A crawler's rear wheel is driven through an adapter between shaft and rim. Zero is the face on which the rim seats; distances run inward.

- Shaft: 4.99 mm, with a 2.05 mm cross hole at 3.2 mm for a hardened pin, 2 x 10 mm.
- Rim: hexagonal pocket, 12.05 mm across flats, 5 mm deep, with corners of 1.55 mm radius. An M4 nut on the shaft clamps the rim inward.
- Bearing: face at 24.2 mm. Only its inner ring, 6.4 mm outside, may be touched. The bearing is 4 mm wide, and a collar on the shaft, at 28.25 mm, backs its inner ring.
- A fixed cap round the bearing, with a 9 mm opening, reaches out to 23.2 mm.

One wheel can take the axle's whole 3 N m. The part is removed by hand at repairs, in mud and water. Plan for 300 a year.

The 3 N m enters through the pin, and that picks the material. The pin bears on 2.5 mm of the adapter at each side, at a mean radius of 3.8 mm, with 400 N. Its hole there is a slot with flat walls, so the round pin first touches along a line and presses itself a seat. In 7075, which yields near 500 MPa, the seat stops growing by 400 / (2.5 x 500) = 0.32 mm wide, where it is 0.32² / (4 x 2) = 0.013 mm deep. That is little beside the pin's play of 0.05 mm, and the slot then keeps its shape through many reversals.

The body is turned and reamed to 5.05 mm, so it slides on the shaft. At 24.15 mm long it fills the space from bearing to rim, and the wheel nut clamps the stack against the shaft's collar. With the gaps closed, the adapter's pin hole lies 28.25 - 4 - 24.15 = 0.1 mm further in than the shaft's. In two round holes the pin's play would allow only 0.05 mm, and the pin would stop the adapter short of the bearing. So the adapter's hole is a slot, 2.05 mm wide and 3 mm long along the shaft. It gives the pin 0.5 mm to each side, which leaves 0.4 mm for the tolerances of shaft, bearing and adapter. The inner 1.4 mm is a 6.4 mm neck, which passes through the cap's opening and touches the inner ring only. Chamfers of 0.3 mm inside and out, as on the other edges, would leave its end a land 0.075 mm wide, or 1.35 mm². There 1 kN from the nut would make 740 MPa, and 7075 yields near 500. Both chamfers at this end are therefore 0.1 mm; the land is 8.5 mm², at about 120 MPa.

The hexagon, 11.95 mm across flats, is milled on the last 5.3 mm only. Its corners are turned down to 13.3 mm, to clear the rounded corners of the pocket. The pin's slot ends 4.7 mm from the rim's seat, inside the pocket's depth, so the rim itself keeps the pin in.

The model, in build123d:

```python
"""Rear wheel hex. z = 0 is the face on which the rim seats; z runs outward, so the part lies at negative z."""

from math import cos, dist, radians, sin, sqrt
from build123d import *

def polar(centre, radius, angle):
    return (centre[0] + radius * cos(radians(angle)), centre[1] + radius * sin(radians(angle)))


FRONT_TRACK, REAR_TRACK = 229, 212
KINGPIN_X = 87
EDGE = 0.3  # lead-in chamfer
PLAY = 0.05
PIN_D = 2
AXLE_BEARING = (5, 11, 4)
AXLE = (0, 0)
REAR_END = 87.3
RETAINER_LIP = (9, 1)
KNUCKLE = (7.5, 23, 19)  # inner face, outer face, width
CUP_D = 12.5
SHAFT_COLLAR = (6.4, 1)
WEB = (5.5, 8)
HEX_AF = 12
HEX_CORNERS = 13.3
HEX_NECK = (SHAFT_COLLAR[0], RETAINER_LIP[1] + 0.4)
NECK_EDGE = 0.1  # small chamfers leave the neck's end a land that bears the nut's pull
WHEEL_PIN_AT = 3.2
PIN_HOLE = PIN_D + PLAY
PIN_SLOT_L = 3  # along the shaft, so that the pin doesn't keep the nut from clamping the stack
HEX_FLATS_L = 5.3
FRONT_HEX_X, REAR_HEX_X = FRONT_TRACK / 2 + WEB[0], REAR_TRACK / 2 + WEB[0]
HEX_L = {"Front wheel hex": FRONT_HEX_X - KINGPIN_X - KNUCKLE[1] - PLAY, "Rear wheel hex": REAR_HEX_X - REAR_END - PLAY}


def hex_lands(name):
    """Outside and inside; each starts with the neck's small chamfer."""
    start, hole = -HEX_L[name], AXLE_BEARING[0] + PLAY
    outside = [(HEX_NECK[0] - 2 * NECK_EDGE, start, start), (HEX_NECK[0], start + NECK_EDGE, start + HEX_NECK[1]), (HEX_CORNERS, start + HEX_NECK[1], 0)]
    return outside, [(hole + 2 * NECK_EDGE, start, start), (hole, start + NECK_EDGE, 0)]


def rounded(corners):
    """A face through (x, y) or (x, y, corner radius)."""
    face = Face(Wire.make_polygon([(c[0], c[1], 0) for c in corners]))
    for c in corners:
        if len(c) > 2:
            face = face.fillet_2d(c[2], [face.vertices().sort_by_distance((c[0], c[1], 0))[0]])
    return face if face.normal_at().Z > 0 else -face


def contour(lands, hollow=False, edge=EDGE):
    """The (radius, z) corners of a row of lands, with the edges that stand out chamfered."""
    points, out = [], -1 if hollow else 1
    for k, (d, z0, z1) in enumerate(lands):
        for z, way, other in ((z0, 1, lands[k - 1] if k else None), (z1, -1, lands[k + 1] if k + 1 < len(lands) else None)):
            step = 2 * edge if other is None else out * (d - other[0]) / 2 * (abs(other[1 + (way > 0)] - z) < 1e-6)
            c = min(edge, step / 2, (z1 - z0) / 4) if other is None or step > 0.3 and not hollow else 0
            points += [(d / 2 - out * c, z), (d / 2, z + way * c)][::way]
    return [p for k, p in enumerate(points) if not k or dist(p, points[k - 1]) > 1e-6]


def lathe_section(outside, inside=None, edge=EDGE):
    """Half the section of a turned piece, to be revolved about z."""
    outer = contour(outside, edge=edge)
    first, last = outer[0][1], outer[-1][1]
    inner = contour(inside, True, edge) if inside else [(0, first), (0, last)]
    if inner[0][1] > first + 1e-6:
        inner = [(0, first), (0, inner[0][1]), (inside[0][0] / 2, inner[0][1])] + inner[2:]
    if inner[-1][1] < last - 1e-6:
        inner = inner[:-2] + [(inside[-1][0] / 2, inner[-1][1]), (0, inner[-1][1]), (0, last)]
    return Face(Wire.make_polygon([(r, 0, z) for r, z in outer + inner[::-1]]))


def slab(face, z0, z1, mode=Mode.ADD):
    """A face in the xy plane, extruded from z0 to z1."""
    extrude(Pos(0, 0, z0) * face, z1 - z0, dir=(0, 0, 1), mode=mode)


def hexagon(across, centre=AXLE):
    return rounded([polar(centre, across / sqrt(3), 60 * k) for k in range(6)])


def square(side):
    return rounded([polar(AXLE, side / sqrt(2), 45 + 90 * k) for k in range(4)])


def cross_slot(z, width, length):
    """A slot that is long in z and runs right through in y, its corners left by a cutter of the pin's size."""
    corners = [(x * width / 2, z + y * length / 2, PIN_D / 2) for x, y in ((-1, -1), (1, -1), (1, 1), (-1, 1))]
    extrude(Plane.XZ * rounded(corners), CUP_D, both=True, mode=Mode.SUBTRACT)


name = "Rear wheel hex"

with BuildPart() as part:
    revolve(lathe_section(*hex_lands(name)), Axis.Z)
    slab(square(2 * HEX_AF) - hexagon(HEX_AF - PLAY), -HEX_FLATS_L, 0, Mode.SUBTRACT)
    cross_slot(-WHEEL_PIN_AT, PIN_HOLE, PIN_SLOT_L)

result = part.part
```
